An emergency stop button has to stand upright on the sloping rear brim of a patrol robot's plastic hood. The datum is the button's vertical axis at the level of the hood's flat top. The button's mounting face is 5 mm above it. On the axis the brim lies 19 mm below it and falls forward by 24°; just ahead, the hood's rear wall rises in a rounded corner. The button has an M16 threaded barrel that reaches 20 mm below its mounting face, a 30 mm head and a nut 19 mm across flats, 4 mm thick. Its leads go down through the brim on the axis. People strike it with up to 150 N. One per robot, 100 a year, wiped daily with disinfectant.

The top must be level and the foot must match a slope that runs into a curved wall. Cutting that foot by hand would never repeat, so the seat is printed in PA12 powder, which needs no supports, then painted.

It is a tube of 29 mm diameter, so the button's 30 mm head covers it. The wall is 3 mm, and the 23 mm bore clears the nut's 21.9 mm corners. A 3 mm top with a 16.5 mm hole carries the button.

In a plain bore the nut could not be tightened: 0.5 mm is left beside its corners, and a 19 mm socket is some 26 mm across. Once the seat is glued down the nut is shut in, and a loose or dead stop button could not be put right. So the bore ends in a hexagonal pocket under the top, 19.4 mm across flats and 4 mm deep, and the nut is glued into it before the seat goes on the hood. The button screws in and out from above by the collar under its head, with its leads freed below the brim. The pocket's flats take the torque and the top takes the pull, so this glue only keeps the nut from dropping while the button is out.

The foot is trimmed with the hood's own surface, for an even glue line. On the axis the seat is about 24 mm tall, so the 20 mm barrel ends above the brim and the leads drop straight through.

150 N on 245 mm² of wall is 0.6 MPa. A blow from the side is worse: 150 N at the top of the head, 40 mm above the brim, is 6000 N mm on a section modulus of 1450 mm³, or 4.1 MPa. PA12 bears some 45 MPa.

The glue under the foot is the weak spot: the same blow pulls at its edge with about 4 MPa, and PA12 is hard to glue. The foot must be kept free of paint and roughened. Whether the glue then holds is still open: before the first robot is built, a seat glued to a piece of hood must take 150 N sideways at the top of the head.

CAD program (FreeCAD, mm):

```python
"""Right stop seat."""

import math

import FreeCAD as App
import Part
from FreeCAD import Vector

WALL = 3
ROOT_R = 3
BAND = (-226, 0, 754, 0, 65.6)  # a plane above the brim, falling forward
ROOF = (*BAND[:3], 3, BAND[4])  # the same plane, turned 3 degrees to fall a little to each side too; the brim lies BRIM_DROP under it
HOOD_Z, HOOD_R = 755, 60
HOOD_SIDE = (0, 163, HOOD_Z, 90, 10)
HOOD_REAR = (-184, 0, HOOD_Z, 180, 28)
STOP_AT, STOP_Z, STOP_SEAT_D, STOP_SEAT_L = (-202, 128), 760, 29, 35
STOP_NUT_FLATS, STOP_NUT_L = 19.4, 4  # pocket for the button's nut, which is glued in before the seat is glued down
RIVET_HEAD = 1
BRIM_DROP = WALL + RIVET_HEAD
LEAD = 0.5  # lead-in chamfer


def polar(radius, angle):
    return radius * math.cos(math.radians(angle)), radius * math.sin(math.radians(angle))


def normal_of(facet):
    """The outward direction of a facet, given as x, y, z, heading, lean."""
    heading, lean = facet[3:]
    level, rise = polar(1, lean)
    return Vector(*polar(level, heading), rise)


def hood_form():
    """The hood's rounded rear left corner on the slab of its brim, with the root between them filleted."""
    # The corner's axis lies HOOD_R inside both the rear and the side
    up = normal_of(HOOD_SIDE).cross(normal_of(HOOD_REAR)).normalize()
    axis = Vector(
        HOOD_REAR[0] + HOOD_R / math.cos(math.radians(HOOD_REAR[4])),
        HOOD_SIDE[1] - HOOD_R / math.cos(math.radians(HOOD_SIDE[4])),
        HOOD_Z,
    )
    corner = Part.makeCylinder(HOOD_R, 100, axis - up * 80, up)

    slab = Part.makeBox(500, 500, 60, Vector(-250, -250, -BRIM_DROP - 60))
    roof = App.Placement(Vector(*ROOF[:3]), App.Rotation(Vector(0, 0, 1), normal_of(ROOF)))
    hood = slab.transformed(roof.toMatrix()).fuse(corner)

    # The slanted corner meets the brim in the only ellipse
    root = [e for e in hood.Edges if isinstance(e.Curve, Part.Ellipse)]
    return hood.makeFillet(ROOT_R, root)


def make_left_stop_seat():
    """Stands in the gutter behind the hood, and holds a stop button upright, the top of its head 21 above the hood's flat top.
    Drawn about the button's axis, with x forward and z = 0 at its mounting face, 5 above the datum."""
    mouth = -WALL - STOP_NUT_L
    outer, bore, hole = STOP_SEAT_D / 2, STOP_SEAT_D / 2 - WALL, 16.5 / 2
    section = [
        (bore, -STOP_SEAT_L),
        (outer, -STOP_SEAT_L),
        (outer, -LEAD),
        (outer - LEAD, 0),
        (hole + LEAD, 0),
        (hole, -LEAD),
        (hole, mouth),
        (bore, mouth),
    ]
    points = [Vector(r, 0, z) for r, z in section]
    seat = Part.Face(Part.makePolygon(points + points[:1])).revolve(Vector(0, 0, 0), Vector(0, 0, 1), 360)

    corners = [Vector(*polar(STOP_NUT_FLATS / 2 / math.cos(math.pi / 6), 60 * k), -WALL) for k in range(6)]
    pocket = Part.Face(Part.makePolygon(corners + corners[:1]))
    seat = seat.cut(pocket.extrude(Vector(0, 0, -STOP_SEAT_L)))  # its corners lie within the bore below

    return seat.cut(hood_form().translated(Vector(-STOP_AT[0], -STOP_AT[1], -STOP_Z)))


def make_right_stop_seat():
    return make_left_stop_seat().mirror(Vector(0, 0, 0), Vector(0, 1, 0))


result = make_right_stop_seat()
Part.show(result)
```
